- A fixed piston that meters oil while a bore slides over it, to slow a pivot unit.
- Datum: end face of its 16 mm rod, z forward. The end has an M10 thread.
- Bore: 28 mm, honed steel. At one end of the stroke it is only drilled, 27.7 mm, from z = 11.5 forward.
- Clear space: a gland comes to z = -6, a valve to z = 28.
- Motion: 37 mm/s, giving 15 cm³/s of thin hydraulic oil, ISO VG 15.
- Wanted: about 1.5 kN of drag at that speed.
- Worst case: 12.6 kN forward, at 304 bar.
- The oil must pass through the metering way, not round the piston.
- 300 a year, sealed in between services.

The drag needs 1.5 kN / 415 mm² = 36 bar across the metering way. At 15 cm³/s a single 0.55 mm orifice gives about that. It is 4.5 mm long and opens into a 2 mm drilling from the front, since a 0.55 mm drill could not go through the whole piston.

An M10 screw with about 25 kN of preload holds the piston against 12.6 kN. The rod's end then presses with 290 MPa, which cast iron bears in compression, and it slides well on steel. It is turned from continuously cast bar.

The piston is 20 mm long: 16 mm under the screw's head and a 4 mm pilot over the rod. With the head, it ends 2 mm short of both gland and valve. The body is 27.92 mm across, with a groove for a glide ring. Its front 5 mm are turned down to 26 mm, because they enter the drilled bore. The orifice sits 9.6 mm off the axis, between screw head and seal groove.

The part in CadQuery (millimetres):

```python
"""Damper piston. Its front face lies on z = 0 and z runs to the rear, against the brief's: the rod's end face lies on z = 16."""

import math
import cadquery as cq

DRILL_POINT = 140
LEAD = 0.5  # lead-in chamfer of holes and small pieces

OIL_BORE = 28
DAMPER_L = 20
DAMPER_PILOT = 16.05
DAMPER_GRIP = 16
DAMPER_OUTSIDE = [(OIL_BORE - 3, 0), (OIL_BORE - 2, LEAD), (OIL_BORE - 2, 5), (OIL_BORE - 0.08, 6),  # its nose runs past the honed bore
                  (OIL_BORE - 0.08, DAMPER_L - LEAD), (OIL_BORE - 1.08, DAMPER_L)]
DAMPER_HOLE = 10.5
DAMPER_INSIDE = [(DAMPER_HOLE, 0), (DAMPER_HOLE, DAMPER_GRIP), (DAMPER_PILOT, DAMPER_GRIP), (DAMPER_PILOT, DAMPER_L - 0.3), (DAMPER_PILOT + 0.6, DAMPER_L)]
GROOVE_ROOT, GROOVE_Z, GROOVE_WIDTH = 23.1, 12, 2.2
ORIFICE_R, ORIFICE, ORIFICE_DEPTH = 9.6, 0.55, 4.5
ORIFICE_WAY, ORIFICE_WAY_DEPTH = 2, DAMPER_L - ORIFICE_DEPTH

# (diameter, z) points to the half section
section = [(d / 2, z) for d, z in [*DAMPER_OUTSIDE, *reversed(DAMPER_INSIDE)]]
piston = cq.Workplane("XZ").polyline(section).close().revolve(360, (0, 0, 0), (0, 1, 0))

groove = (
    cq.Workplane("XY", origin=(0, 0, GROOVE_Z))
    .circle(OIL_BORE / 2 + 0.5)
    .circle(GROOVE_ROOT / 2)
    .extrude(GROOVE_WIDTH)
)

# drilled from the front, with the drill's point at its end
cone = ORIFICE_WAY / 2 / math.tan(math.radians(DRILL_POINT / 2))
orifice_way = (
    cq.Workplane("XZ", origin=(0, ORIFICE_R, 0))
    .polyline([(0, 0), (ORIFICE_WAY / 2, 0), (ORIFICE_WAY / 2, ORIFICE_WAY_DEPTH), (0, ORIFICE_WAY_DEPTH + cone)])
    .close()
    .revolve(360, (0, 0, 0), (0, 1, 0))
)

orifice = cq.Workplane("XY", origin=(0, ORIFICE_R, DAMPER_L)).circle(ORIFICE / 2).extrude(-ORIFICE_DEPTH)

result = piston.cut(groove).cut(orifice_way).cut(orifice)
```
